- A laser cutting head leans about two crossing axes. This is the side leg of the L-shaped arm between them: it carries the second axis' reducer, motor and head.
- Datum: the second axis, which is horizontal, and the reducer's seat on the leg's inner face.
- Reducer: its body, 90 mm in diameter, reaches 50 outward from the seat. Its flange, 115 in diameter, lies on the seat with six 5.5 holes on a 102 circle.
- The motor, 90 in diameter, screws to the reducer's outer end and must seat there.
- The arm's other leg is a plate 35 thick and 96 high. Its flat front is 128 behind the axis, and it ends 40 outward of the seat.
- Peak drive torque: 1.9 N m x 100 x 0.7 = 133 N m. Acceleration: 1 g.
- The nozzle hangs 360 below the axis, so any twist shows in the cut.
- Smoke and spatter. Quantity: 100 a year.

Any give in this leg is magnified at a nozzle 360 mm away, so it is a solid plate, milled from 6061-T6 and anodised, with no thin web.

**Thickness:** 40 mm, flush with the end of the other leg. The reducer's 50 mm body then stands out by 10 at the back, so the motor seats on the reducer and not on the plate.

**Outline:** a bar 96 high, like the leg that it joins, runs 128 forward and ends in a 124 round about the axis. The round backs the whole 115 flange and leaves 17 around the 90 bore. Fillets of 20 blend the two, so that no sharp notch is left where the bar meets the ring.

**Threads:** six M5, 16 deep, hold the reducer. Three M12, 32 deep and 32 apart, hold the corner. The outer two are 64 apart, so the peak torque loads them with 133 / 0.064 = 2.1 kN.

The part in FreeCAD (millimetres):

```python
"""Tilt arm side.

The origin is where the two axes cross: x points forward, y outward along the second axis, z up. The reducer's seat lies at y = 85.
"""

import math
import FreeCAD as App
import Part
from FreeCAD import Vector

DRUM_END = 448
DRUM_PLATE_T = 18
HEAD_X = 650
PX = Vector(1, 0, 0)
PY = Vector(0, 1, 0)


def row(count, pitch, middle=0):
    return [middle + pitch * (k - (count - 1) / 2) for k in range(count)]


def circle(diameter, count=4, start=45, middle=(0, 0)):
    turns = [math.radians(start + 360 * k / count) for k in range(count)]
    return [(middle[0] + diameter / 2 * math.cos(a), middle[1] + diameter / 2 * math.sin(a)) for a in turns]


def holes(axis, depth, diameter, places):
    return [Part.makeCylinder(diameter / 2, depth, place, axis) for place in places]


WAVE_BODY = 90
WAVE_OUT = 21
WAVE_FLANGE = circle(102, 6, 0)
HEAD_HALF = 50
HEAD_MOUNT_T = 14
ARM_T = 35
ARM_SIDE_T = 40
ARM_BACK, ARM_SIDE = DRUM_END + DRUM_PLATE_T + WAVE_OUT - HEAD_X, HEAD_HALF + HEAD_MOUNT_T + WAVE_OUT
ARM_SCREWS = [(ARM_SIDE + ARM_SIDE_T / 2, z) for z in row(3, 32)]

root = ARM_BACK + ARM_T
radius, half = 124 / 2, 96 / 2
neck = -math.sqrt(radius**2 - half**2)  # where the straight sides meet the round end

low_root, high_root = Vector(root, ARM_SIDE, -half), Vector(root, ARM_SIDE, half)
low_neck, high_neck = Vector(neck, ARM_SIDE, -half), Vector(neck, ARM_SIDE, half)
outline = Part.Wire([
    Part.makePolygon([low_neck, low_root, high_root, high_neck]).Edges[0],
    Part.LineSegment(low_root, high_root).toShape(),
    Part.LineSegment(high_root, high_neck).toShape(),
    Part.Arc(high_neck, Vector(radius, ARM_SIDE, 0), low_neck).toShape(),
])
plate = Part.Face(outline).extrude(PY * ARM_SIDE_T)
plate = plate.makeFillet(20, [e for e in plate.Edges if abs(e.CenterOfMass.x - neck) < 0.01])

cutters = holes(PY, ARM_SIDE_T, WAVE_BODY, [Vector(0, ARM_SIDE, 0)])
cutters += holes(PY, 16, 5, [Vector(x, ARM_SIDE, z) for x, z in WAVE_FLANGE])
cutters += holes(PX, 32, 12, [Vector(root, y, z) for y, z in ARM_SCREWS])

result = plate.cut(cutters)
Part.show(result)
```
